Near the columns that carry our gantry beam, the beam's tube needs a stiffener inside so that its walls keep their shape.

The tube is 276 mm square inside, with 12 mm corner radii. A weld bead from its own seam runs along the middle of the top wall. The stiffener is slid in from an open end, up to 490 mm deep, and must then be reached with a welding torch. It rests on the bottom wall.

A column's reaction is up to 32 kN, vertical. The two tube lengths are later butted together and capped. Each has a single 8 mm vent, between its two stiffeners, so air must get past them. We need 240 a year.

A flat plate fillet-welded to all four walls does this, laser-cut from 10 mm S235.

It must slide half a metre down a rolled tube, so I make it 273 mm square, 3 mm under the bore. Its 24 mm corner radii stay clear of the tube's 12 mm ones. A notch 60 mm wide and 8.5 mm deep in the top edge passes the seam bead; with the 3 mm of play above, the bead has 11.5 mm.

A 120 mm hole in the middle lets the closed end of the tube breathe through the one vent. It leaves 153 mm of plate at the narrowest level: 32 kN / (153 × 10) = 21 MPa, so nothing thicker is needed.

The model, in CadQuery:

```python
"""Diaphragm, lying flat: y is the height in the tube, measured from the plate's own middle."""

import cadquery as cq

BEAM_WALL = 12
LOWER = 300
DIAPHRAGM_T, DIAPHRAGM_PLAY, SEAM_NOTCH = 10, 3, (60, 10)

side = LOWER - 2 * BEAM_WALL - DIAPHRAGM_PLAY

# passes the bead of the tube's seam
notch = (
    cq.Workplane("XY", origin=(0, LOWER / 2 - BEAM_WALL, 0))
    .box(SEAM_NOTCH[0], 2 * SEAM_NOTCH[1], DIAPHRAGM_T, centered=(True, True, False))
    .edges("|Z")
    .fillet(5)
)

plate = (
    cq.Workplane("XY")
    .box(side, side, DIAPHRAGM_T, centered=(True, True, False))
    .edges("|Z")
    .fillet(2 * BEAM_WALL)
    .faces(">Z")
    .workplane()
    .hole(2 * LOWER / 5)
    .cut(notch)
)

result = plate
```
